Design the disc that joins a robot wrist's reducer to the next link. The link's mating face is z = 0, with the reducer toward +z; angles run from +x.

- Reducer: face at z = 1.5, 50 mm across; eight M3 threads on 44 mm, first at 22.5°. Its O-ring seals at 38 to 39.6 mm diameter.
- Link: socket 52 mm, 7.6 deep. Eight M3 hexagon screws on 60 mm, first at 22.5°, with 7 mm washers, stay in their threads and are tightened to 1 N m. Guide pin 2 mm, 1.2 proud, on 60 mm at 272°.
- The link's M3 grease screw, at 90° and z = −4, reaches in to radius 23 mm. Grease goes on through a 3 × 4 mm valve into the reducer.
- Carries a 12 × 16 × 3 lip seal and a 9.53 mm wire tube.
- Cover ring: bore 70 mm, driven by a 1 mm pin at 90°, z = 1.25.
- Torque 28 N m, shocks 54 N m.
- 4,500 a year.

The link's screws stay in place, so the disc has to pass over them. Eight 7.5 mm holes let the washers through, and a 13° twist brings the screws into 3.4 mm tracks. A groove meets the guide pin at the end of that twist, just when a 3.6 mm hole in the pilot stands before the grease screw, which then locks the joint.

At 1 N m each screw pulls about 1,670 N. Friction holds 8 × 1,670 × 0.15 × 30 mm = 60 N m, over the 54 N m shock. The rim is only 2.5 mm thick and cut by all those tracks, hence 7075-T6.

Almost everything is round, so it is turned, then milled and drilled. A 1 mm recess centres it on the reducer. The pilot is 51.9 mm across and 7 mm long, and hides the reducer's screw heads in counterbores. Behind the lock hole the valve sits in a drilled way, which turns up into the reducer at radius 16.5 mm, inside the O-ring.

The model, in CadQuery:

```python
"""Small output flange. Its z = 0 is the joint module's origin, so the link's mating face lies at z = -48.3."""

import math
import cadquery as cq

LEAD_IN = 0.5
EDGE = 0.3
PILOT_PLAY = 0.1
CLEAR = {2: 2.4, 2.5: 2.9, 3: 3.4, 4: 4.5, 5: 5.8, 6: 6.6, 8: 8.5}
COUNTERBORE = {3: 6, 4: 7.5, 6: 11}
DRILL_POINT = 140
SLIDE_BAND = 2.5
KEY_D = 1
KEY_L = 4
KEY_PROUD = 1
PILOT_L = 7
GUIDE_D = 2
GUIDE_GROOVE = (2.5, 1.5)
GUIDE_ANGLE = 272
GREASE_BACK = 4
LOCK_D = 3.6
LOCK_SINK = 4.2
LOCK_CONE = 118
GREASE_WAY, GREASE_OUTLET = 2, 2.5  # on through the output flange to the gear's teeth
VALVE_D, VALVE_L = 3, 4  # a ball valve shuts that way, and opens to a grease gun's needle


class Module:
    """Sizes of a joint module that follow from the others."""

    def __init__(j):
        j.r, j.port_r = j.d / 2, j.port_d / 2
        j.flange_r = j.r - 3
        j.rim_top = j.rim_t - j.out
        j.pilot_face = -j.out - PILOT_L
        j.grease_r, j.grease_z = j.flex_d / 2 - 1.5, -j.out - GREASE_BACK
        j.gear_face = j.rim_top - 1
        j.tube_bore = j.tube_d - 2 * j.tube_wall
        j.seal_z = j.gear_face - j.seal[2]
        j.port_start = 90 + 180 / j.ties


class Small(Module):
    d, port_d, out = 76, 75, 48.3
    ties, screw, tie_pcd, washer, twist = 8, 3, 60, (7, 0.5), 13
    rim_t, pilot_d, hub_l, grease_l = 2.5, 52, 3, 14
    rigid_d, out_pcd, out_screws = 50, 44, 8
    flex_d = 36
    tube_d, tube_wall, tube_seat = 9.525, 1.24, 9.6
    seal = (12, 16, 3)


SMALL = Small()


def polar(r, angle):
    return (r * math.cos(math.radians(angle)), r * math.sin(math.radians(angle)))


def facing_y(y, z):
    """A place on a face that looks toward +y."""
    return cq.Location((0, y, z), (-90, 0, 0))


def chamfered(corners):
    """The outline through corners (r, z); a third number is that corner's chamfer."""
    points = []
    for before, here, after in zip([corners[-1], *corners], corners, [*corners[1:], corners[0]]):
        if len(here) == 2:
            points.append(here)
            continue
        for other in (before, after):
            share = here[2] / math.dist(here[:2], other[:2])
            points.append((here[0] + (other[0] - here[0]) * share, here[1] + (other[1] - here[1]) * share))
    return points


def turned(corners):
    return cq.Workplane("XZ").polyline(chamfered(corners)).close().revolve(360, (0, 0), (0, 1))


def drill_tip(d, point=DRILL_POINT):
    return d / 2 / math.tan(math.radians(point / 2))


def drilled(d, depth):
    return turned([(0, 0), (d / 2, 0), (d / 2, -depth), (0, -depth - drill_tip(d))])


def grease_reach(j):
    """From the grease screw's seat through to the pilot bore."""
    return j.port_r - j.pilot_d / 2


def lock_depth(j):
    """Of the hole in a pilot that takes the grease screw's tip."""
    return j.grease_l - grease_reach(j) + 2 * LEAD_IN


def lock_hole(j, face):
    deep, sunk = lock_depth(j), drill_tip(LOCK_SINK - LOCK_D, LOCK_CONE)
    hole = turned([(0, 0), (LOCK_SINK / 2, 0), (LOCK_D / 2, -sunk), (LOCK_D / 2, -deep), (0, -deep - drill_tip(LOCK_D))])
    return hole.val().moved(facing_y(j.pilot_d / 2, face - GREASE_BACK))


def valve_place(j):
    return facing_y(j.pilot_d / 2 - lock_depth(j) - EDGE, j.grease_z)


def key_place(j):
    return facing_y(j.flange_r + KEY_PROUD, SLIDE_BAND / 2 - j.out)


def output_flange_profile(j):
    pilot, bore, pocket = (j.pilot_d - PILOT_PLAY) / 2, j.tube_bore / 2, j.seal[1] / 2
    return [(bore, j.pilot_face, LEAD_IN), (pilot, j.pilot_face, LEAD_IN), (pilot, -j.out), (j.flange_r, -j.out, EDGE), (j.flange_r, j.rim_top, EDGE), (j.rigid_d / 2, j.rim_top, EDGE), (j.rigid_d / 2, j.gear_face),
            (pocket, j.gear_face, LEAD_IN), (pocket, j.seal_z), (j.tube_seat / 2, j.seal_z, EDGE), (j.tube_seat / 2, j.pilot_face + 1), (bore, j.pilot_face + 1)]


def keyhole_d(j):
    return j.washer[0] + 0.5


def arc_slot(j, start, sweep, width, depth):
    """A slot along the tie circle, up from the mating face."""
    r, half = j.tie_pcd / 2, width / 2
    middle, end = start + sweep / 2, start + sweep
    (x0, y0), (x1, y1) = polar(r, start), polar(r, end)
    (dx0, dy0), (dx1, dy1) = polar(half, start - 90), polar(half, end + 90)
    return (
        cq.Workplane("XY", origin=(0, 0, -j.out))
        .moveTo(*polar(r - half, start))
        .threePointArc(polar(r - half, middle), polar(r - half, end))
        .threePointArc((x1 + dx1, y1 + dy1), polar(r + half, end))
        .threePointArc(polar(r + half, middle), polar(r + half, start))
        .threePointArc((x0 + dx0, y0 + dy0), polar(r - half, start))
        .close()
        .extrude(depth)
    )


def keyhole(j, angle):
    """Track for a connection screw: head and washer pass at one end, and a twist seats them at the other."""
    return (
        arc_slot(j, angle, j.twist, CLEAR[j.screw], j.rim_t)
        .moveTo(*polar(j.tie_pcd / 2, angle + j.twist))
        .circle(keyhole_d(j) / 2)
        .extrude(j.rim_t)
    )


def guide_groove(j):
    """Its end meets the guide pin when the lock hole stands before the grease screw."""
    short = math.degrees((GUIDE_GROOVE[0] - GUIDE_D) / j.tie_pcd)
    return arc_slot(j, GUIDE_ANGLE + short, j.twist - short, *GUIDE_GROOVE)


j = SMALL

flange = turned(output_flange_profile(j))
for k in range(j.ties):
    flange = flange.cut(keyhole(j, j.port_start + k * 360 / j.ties))
flange = flange.cut(guide_groove(j))
flange = flange.cut(lock_hole(j, -j.out))
flange = flange.cut(drilled(KEY_D, KEY_L).val().moved(key_place(j)))

flange = (
    flange.copyWorkplane(cq.Workplane(cq.Plane((0, 0, j.pilot_face), (1, 0, 0), (0, 0, -1))))
    .polarArray(j.out_pcd / 2, 180 / j.out_screws, 360, j.out_screws)
    .cboreHole(CLEAR[j.screw], COUNTERBORE[j.screw], PILOT_L - j.hub_l)
)

# in line with the neighbour's grease hole
grease_way = drilled(GREASE_WAY, j.pilot_d / 2 - j.grease_r)
flange = flange.cut(grease_way.val().moved(facing_y(j.pilot_d / 2, j.grease_z)))
valve = cq.Workplane("XY", origin=(0, 0, EDGE)).circle(VALVE_D / 2).extrude(-(VALVE_L + EDGE))
flange = flange.cut(valve.val().moved(valve_place(j)))
grease_outlet = drilled(GREASE_OUTLET, j.gear_face - j.grease_z + LEAD_IN)
flange = flange.cut(grease_outlet.translate((0, j.grease_r, j.gear_face)))

result = flange
```
